On the end of a hydraulic cylinder's rod, this eye passes the force to a 20 mm pin in an underwater arm. The rod is 16 mm thick and ends in an M12x1.25 thread that reaches 14.5 mm beyond its shoulder. The pin runs in a pressed-in wrapped bush of 23 mm outside diameter, square to the rod. In its tightest place the eye swings in a slot 20.6 mm wide, whose floor is 30 mm from the pin's centre. It takes 11.3 kN in push and 6.7 kN in pull, in sea water. The distance from pin to rod shoulder should be short, since it adds to the cylinder's length. Yearly need: 24.

Length comes first. From the pin's centre it takes 11.5 mm for half the bush and 14.5 mm for the rod's thread. With 1 mm between the rod's end and the bush, the shoulder lies 27 mm from the pin.

The eye is 34 mm in diameter, which leaves 5.5 mm beside the bush in the middle and 2.2 mm at the flats, where the ball has narrowed. In pull, 6.7 kN on the remaining 178 mm2 is 38 MPa. In push, the pin bears toward the rod, where the thread's 12 mm mouth leaves the bush without backing. Of 20 x 20 mm that leaves 287 mm2, with 39 MPa. Both are easy for 316, which I choose because it can stay bare in the sea.

It is turned as a ball end that tapers to 22 mm at the rod, and threaded on the same axis. Two flats then bring it to 20 mm over its whole length, 0.3 mm clear of the slot on each side. The thread opens into the eye's bore, so the tap runs out freely. The bore is reamed last, with lead-ins for the bush.

CAD program (OpenSCAD, mm):

```openscad
// Rod eye.

$fn = 96;
eps = 0.01;

SIDES = [-1, 1];  // starboard, port
LEAD = 0.5;  // lead-in chamfer

eye_bore = 23;
eye_d = 34;
eye_length = 27;
EYE_W = 20;
ROD_THREAD = 12;

// The half section of the turned piece: ball end, short cylinder, taper to the rod.
module eye_profile() {
    steps = $fn / 4;
    ball = [for (i = [0 : steps])
        let (a = -90 + 90 * i / steps)
        eye_d / 2 * [cos(a), sin(a)]];
    polygon(concat(ball, [[eye_d / 2, 4], [22 / 2, eye_length], [0, eye_length]]));
}

// With a lead-in at each open end.
module eye_hole() {
    mouth = eye_bore / 2 + LEAD + eps;
    rotate([90, 0, 0])
        cylinder(h = EYE_W + 2 * eps, d = eye_bore, center = true);
    for (s = SIDES)
        translate([0, s * (EYE_W / 2 + eps), 0])
            rotate([s * 90, 0, 0])
                cylinder(h = mouth, r1 = mouth, r2 = 0);
}

module eye_thread() {
    translate([0, 0, 9])
        cylinder(h = eye_length - 9 + eps, d = ROD_THREAD);
}

// A turned piece whose ball end is flattened and bored to an eye.
difference() {
    rotate_extrude() eye_profile();
    for (s = SIDES)
        translate([0, s * (EYE_W + eye_d) / 2, 0])
            cube([2 * eye_d, eye_d, 2 * eye_d], center = true);
    eye_hole();
    eye_thread();
}
```
